In a microscope objective of 20 mm focal length, the last doublet needs a holder that also limits the parallel beam leaving it to a numerical aperture of 0.25. The holder slides into a brass barrel's 18 mm H6 bore and must centre the lens there without adjustment. Taking its rear face as datum, a brass tube presses there on a ring 15.0 to 17.5 mm across, and the next brass cell bears at 17.0 mm on a ring 15.6 to 17.4 mm across; the clamp force is 160 N. The doublet is 14 mm in diameter. Its rear face is hollow out to 11 mm and flat from there to 13.6 mm, and that flat must lie at 0.97 mm; its rim reaches 9.8 mm. Use is indoors at 0 to 40 °C, and 10,000 holders are made a year.

The beam limit follows from 2 x 20 x 0.25 = 10 mm, so the rear opening is the aperture stop and no separate diaphragm is needed. Its land is 0.3 mm long. From there it flares toward the lens to 11.35 mm, which keeps the edge thin against glare and leaves the lens a flat seat 1.1 mm wide.

Centring comes from the fit and the gluing: 17.995 mm h6 in the H6 bore leaves 0.005 to 0.027 mm of play. Outside, lens bore and seat are turned in one chucking. The lens could still sit 0.1 mm off centre in its bore, so it is centred to the cell's outside within 0.005 mm, on an autocollimator, while the epoxy is wet. The material is brass C360, matching the barrel's expansion.

The lens enters from the front. A 14.2 mm bore holds the first 4 mm of its rim, with 0.1 mm of flexible epoxy around it. Ahead of that the bore widens to 15.6 mm and runs on to 17 mm, so the cell itself spaces the next one. The 1.2 mm wall there carries 160 N at 2.5 MPa. The inside is painted matt black.

The model, in CadQuery:

```python
"""Rear cell."""

from math import sqrt
import cadquery as cq

BREAK = 0.2
MOUNT_L = 4.9
BARREL_L = 47.5
BORE_D = 18
FLANGE_T = 1.5
SHOULDER_TO_TIP = 49.4  # with 10.5 of working distance: the 60 parfocal standard
OPENING_D = 7
OPENING_T = 0.3
COLLAR_L = 8
FRONT_RADII = (-15.6, -11.4)
FRONT_T = 7.5
DOUBLET_D = 14
MIDDLE_T = 6
REAR_RADII, REAR_T, REAR_HOLLOW_D = (17.9, 10.1), 8.5, 11  # 7 of N-LASF44 and 1.5 of N-BK7, cemented on R-71
AIR_GAPS = 9.1, 8.9  # focus 59.95 from the shoulder
APERTURE_D = 10  # 2 x f x NA: the rear cell's opening is the aperture stop
BOND = 0.2  # on the diameter: room to centre a lens, and for a flexible epoxy that gives as the brass grows
CELL_PLAY = 0.005  # the least play of nose and rear cell in the barrel
TUBE_L = 5
MIDDLE_L = 10
SKIRT_BORE = 15.6
LENS_GRIP = 4
STOP_Z = 2
RETAINER_L = 4
STOP_LAND = 0.3  # every stop is a thin edge, against glare


def sag(radius, d):
    """How far a lens face lies behind its vertex at the diameter d."""
    return radius * (1 - sqrt(1 - (d / 2 / radius) ** 2))


TIP_Z = MOUNT_L + SHOULDER_TO_TIP
FLANGE_Z = BARREL_L - FLANGE_T
NOSE_Z = FLANGE_Z - COLLAR_L
MIDDLE_Z = NOSE_Z - MIDDLE_L
TUBE_Z = STOP_Z + RETAINER_L
REAR_Z = TUBE_Z + TUBE_L
FRONT_LENS_Z = TIP_Z - OPENING_T + sag(FRONT_RADII[0], OPENING_D) - FRONT_T
MIDDLE_LENS_Z = FRONT_LENS_Z - AIR_GAPS[0] - MIDDLE_T
REAR_LENS_Z = MIDDLE_LENS_Z - AIR_GAPS[1] - REAR_T
CELL_D = BORE_D - CELL_PLAY
REAR_L = MIDDLE_Z - REAR_Z
REAR_SEAT = REAR_LENS_Z - sag(REAR_RADII[1], REAR_HOLLOW_D) - REAR_Z
REAR_CONE = REAR_SEAT - STOP_LAND


def section(*corners):
    """Half section of a round piece, from (diameter, height) corners, closed along the axis."""
    points = [(0, corners[0][1]), *[(d / 2, z) for d, z in corners], (0, corners[-1][1])]
    return cq.Workplane("XZ").polyline(points).close()


lens_bore, mouth = DOUBLET_D + BOND, REAR_SEAT + LENS_GRIP

# Aperture stop, seat, lens bore and skirt; the doublet goes in from the front
bore = section(
    (APERTURE_D, 0),
    (APERTURE_D, STOP_LAND),
    (APERTURE_D + 2 * REAR_CONE, REAR_SEAT),
    (lens_bore, REAR_SEAT),
    (lens_bore, mouth),
    (SKIRT_BORE, mouth + (SKIRT_BORE - lens_bore) / 2),
    (SKIRT_BORE, REAR_L),
).revolve(360, (0, 0, 0), (0, 1, 0))

result = (
    cq.Workplane("XY")
    .circle(CELL_D / 2)
    .extrude(REAR_L)
    .edges("<Z or >Z")
    .chamfer(BREAK)
    .cut(bore)
)
```
